Each of a robot's two side plates, 3 mm painted aluminium, is held by six M10 socket screws (heads 16 mm across) in 11 mm holes and three M8 ones (heads 13 mm) in upright slots 9 mm wide. A 3 mm grip is too short to keep the M10 screws tight under track vibration, and their 15 kN would press hard on the soft plate, so one piece to go under every head is wanted, 540 a year. It works in mud and wet grass, and head and piece together may stand at most 25 mm off the plate.

A plain thick ring under the head solves both problems. At 10 mm long it raises the screw's grip from 3 to 13 mm, so the screw stretches more and loses less of its clamp as the paint settles. With the 10 mm M10 head it stands 20 mm off the plate.

The outside is 18 mm. Between its 0.4 mm chamfers it bears on 132 mm² of plate, and 15 kN gives 114 MPa.

The bore is 10.5 mm, for M10. The M8 heads overlap its chamfered mouth by only about 0.9 mm, so the fitter has to centre those rings under the head. In return one ring serves all nine places.

It is turned from 304 stainless bar, which needs no coating that a tool or stone could chip.

The part in CadQuery (millimetres):

```python
"""Bolt collar."""

import cadquery as cq

COLLAR = (18, 10)


def sleeve(length, outside, bore):
    return (
        cq.Workplane("XY")
        .circle(outside / 2)
        .circle(bore / 2)
        .extrude(length)
        .faces("<Z or >Z")
        .edges()
        .chamfer(0.4)
    )


def make_bolt_collar():
    return sleeve(COLLAR[1], COLLAR[0], 10.5)


result = make_bolt_collar()
```
